A lit mirror stands on a dresser in a decorative frame 1,110 mm wide. This member forms both its top and its bottom, 12,000 a year, and meets the upright members at 45 degrees.

Distances run inward from its outer edge. A band of bevelled mirror, 30 mm wide and 4 mm thick, is centred at 51 mm on the front. A 6 mm backboard, which carries the glass and weighs about 11 kg in all, begins at 52.5 mm and must not project behind the frame. It is screwed on at 62 mm, at mid-length and 420 mm to each side.

Two supports lie against the rear face, with M6 bolts at 30 mm, 300 mm left and right of the middle. They hold the mirror against a 50 N push at its top. The frame may be 40 mm deep, slopes away outward, and is painted.

I run the profile in pine on a moulder, then mitre, bore and paint it. The section is 72 mm wide and 32 mm deep, with a face that rises 10 mm over the outer 35 mm.

The front recess is 32 mm wide and 4 mm deep, so the mirror band lies level with the face. A 5 mm lip covers its inner edge. Behind, a rebate 20 mm wide and 6 mm deep takes the backboard flush with the rear face, leaving 0.5 mm of play at its edge.

The three pilot holes start in that rebate and go 16 mm deep, which leaves 6 mm of wood under the glass band.

The bolts will be undone if the owner moves house, so they need metal threads. Two 8 mm holes, 22 mm deep, take screw-in inserts. Even under the sloping face they leave more than 7 mm of wood. Top and bottom are identical, although only the top one feels the push directly.

The model, in CadQuery:

```python
"""Mirror rail."""

import cadquery as cq

MOULD_T, SLOPE_DROP = 32, 10
MIRROR_SLOPE = 35
RECESS_W = 32
LIP = 5
TRIM_T = 4
MIRROR_BORDER = MIRROR_SLOPE + RECESS_W + LIP
PILOT = 2.5
FRAME_PILOT_DEPTH = 16
INSERT_HOLE = 8
INSERT_DEPTH = 22
MIRROR_W = 1110
BOARD_T, REBATE_W = 6, 20
SUPPORT_X = 300
BOLT_EDGE = 30
BOARD_Y = MOULD_T - BOARD_T
REBATE_AT = MIRROR_BORDER - REBATE_W
BOARD_SCREW_EDGE, BOARD_SCREWS = MIRROR_BORDER - REBATE_W / 2, (-420, 0, 420)
BOTH = (-1, 1)


def holes(d, depth, y, points):
    """Drills that run from the height y towards the face."""
    return cq.Workplane("XZ", origin=(0, y, 0)).pushPoints(points).circle(d / 2).extrude(depth)


def moulding(length, slope):
    """A mitred moulding: its face at y = 0, its outer edge at z = 0."""
    width = slope + RECESS_W + LIP
    strip = (
        cq.Workplane("YZ")
        .polyline([
            (SLOPE_DROP, 0),
            (MOULD_T, 0),
            (MOULD_T, width),
            (0, width),
            (0, slope + RECESS_W),
            (TRIM_T, slope + RECESS_W),
            (TRIM_T, slope),
            (0, slope),
        ])
        .close()
        .extrude(length / 2, both=True)
    )
    mitred = (
        cq.Workplane("XZ")
        .polyline([
            (-length / 2, 0),
            (length / 2, 0),
            (length / 2 - width, width),
            (width - length / 2, width),
        ])
        .close()
        .extrude(-MOULD_T)
    )
    return strip.intersect(mitred)


length = MIRROR_W

# rebate for the backboard
rebate = cq.Workplane(origin=(0, BOARD_Y, REBATE_AT)).box(
    length, BOARD_T, REBATE_W, centered=(True, False, False)
)

result = (
    moulding(length, MIRROR_SLOPE)
    .cut(rebate)
    .cut(holes(PILOT, FRAME_PILOT_DEPTH, BOARD_Y, [(x, BOARD_SCREW_EDGE) for x in BOARD_SCREWS]))
    .cut(holes(INSERT_HOLE, INSERT_DEPTH, MOULD_T, [(s * SUPPORT_X, BOLT_EDGE) for s in BOTH]))
)
```
